- This piece joins a robot's lifting arm to the two roller blocks on which the arm shifts sideways.
- Datum: the front block's centre; x along the rails, y to the rear.
- Blocks: centres at y 0 and 162, each 120 mm wide and 142 mm long at its flange, with six holes for M10 screws from below at x -40, 0 and 40, y ±50 from the block's centre. The screws reach 12 mm past the block. The blocks must lie in one plane and be parallel.
- The arm is a steel tube, 110 mm wide in x and 180 mm deep, centred at x 0, y 94. It stands on top for good.
- A shift cylinder hangs below, held by two M12 screws at x 95 and 120, y 81. Its mounting face, 40 mm wide and from x 80 to 135, lies 2 mm lower than the blocks' tops.
- Worst load: 11.8 kNm tipping the arm forward, and 8.8 kN from the cylinder.
- Rain runs down the arm. 30 needed a year.

Tipping puts 11.8 kNm / 0.162 m = 73 kN on each block, or 12 kN on each M10 screw. The tube's front wall stands almost over the front block's centre and its rear wall 22 mm behind the other's, so the plate between is bent little. I use 15 mm S355, laser-cut to 140 x 282 mm, which welds well to the tube.

Welding will warp it. The blocks' seat is therefore milled afterwards, 2 mm deep in one set-up for both, leaving 13 mm for the 12 mm of screw. Two 8 mm dowels beside each block's inner edge set it parallel.

A tongue 40 mm wide runs out to x 138 for the cylinder. Its underside keeps the plate's original face, which gives the 2 mm step without another cut. Two 9 mm holes inside the tube let water out.

The part in FreeCAD (millimetres):

```python
"""Carriage. Both blocks lie on one milled face, each against two dowels.

The front block's centre, the brief's datum, is at x 0, y -64 here; z runs up from the tongue's underside.
"""

import FreeCAD as App
import Part
from FreeCAD import Vector
import math

DRAIN_D = 9
RAIL_YS = (-64, 98)
BLOCK_W = 120
BLOCK_HOLES = [(x, y) for x in (-40, 0, 40) for y in (-50, 50)]
BLOCK_SEAT = 2
SEAT_END = 74
BLOCK_DOWEL_D, BLOCK_DOWEL_SEAT = 8, 7.98
BLOCK_DOWELS = [(x, y - s * (BLOCK_W + BLOCK_DOWEL_D) / 2) for s, y in zip((-1, 1), RAIL_YS) for x in (-25, 25)]
CARRIAGE_DRAINS = (-35, 35)
SHIFT_Y = sum(RAIL_YS) / 2
SHIFT_SCREWS = (95, 120)
CARRIAGE_T = 15
CARRIAGE_HALF = 70
CLEAR = {3: 3.2, 4: 4.5, 5: 5.5, 6: 6.6, 8: 9, 10: 11, 12: 13.5, 16: 17.5}


def spread(centres, pattern):
    return [(cx + x, cy + y) for cx, cy in centres for x, y in pattern]


def outline(corners):
    """A face through square corners (x, y, radius)."""
    points = [Vector(x, y, 0) for x, y, radius in corners]
    arcs = []
    for i, (x, y, radius) in enumerate(corners):
        p = points[i]
        u = (points[i - 1] - p).normalize() * radius
        v = (points[(i + 1) % len(points)] - p).normalize() * radius
        arcs.append((p + u, p + (u + v) * (1 - math.sqrt(0.5)), p + v))
    edges = []
    for arc, following in zip(arcs, arcs[1:] + arcs[:1]):
        edges.append(Part.Arc(*arc).toShape())
        edges.append(Part.LineSegment(arc[2], following[0]).toShape())
    return Part.Face(Part.Wire(edges))


def holes(points, diameter):
    """Cutters for round holes through the plate."""
    return [Part.makeCylinder(diameter / 2, CARRIAGE_T + 2, Vector(x, y, -1)) for x, y in points]


front, rear, tongue, land = RAIL_YS[0] - BLOCK_W / 2, RAIL_YS[1] + BLOCK_W / 2, SHIFT_SCREWS[1] + 18, 20
carriage = outline([(-CARRIAGE_HALF, front, 5), (CARRIAGE_HALF, front, 5), (CARRIAGE_HALF, SHIFT_Y - land, 10), (tongue, SHIFT_Y - land, 10),
                    (tongue, SHIFT_Y + land, 10), (CARRIAGE_HALF, SHIFT_Y + land, 10), (CARRIAGE_HALF, rear, 5), (-CARRIAGE_HALF, rear, 5)])
carriage = carriage.extrude(Vector(0, 0, CARRIAGE_T))

cutters = holes(spread([(0, y) for y in RAIL_YS], BLOCK_HOLES), 10)
cutters += holes([(x, SHIFT_Y) for x in SHIFT_SCREWS], CLEAR[12])
cutters += holes([(x, SHIFT_Y) for x in CARRIAGE_DRAINS], DRAIN_D)
cutters += holes(BLOCK_DOWELS, BLOCK_DOWEL_SEAT)
carriage = carriage.cut(cutters)

seat = Part.makeBox(SEAT_END + CARRIAGE_HALF + 1, rear - front + 2, BLOCK_SEAT + 1, Vector(-CARRIAGE_HALF - 1, front - 1, -1))
carriage = carriage.cut(seat)

result = carriage
Part.show(result)
```
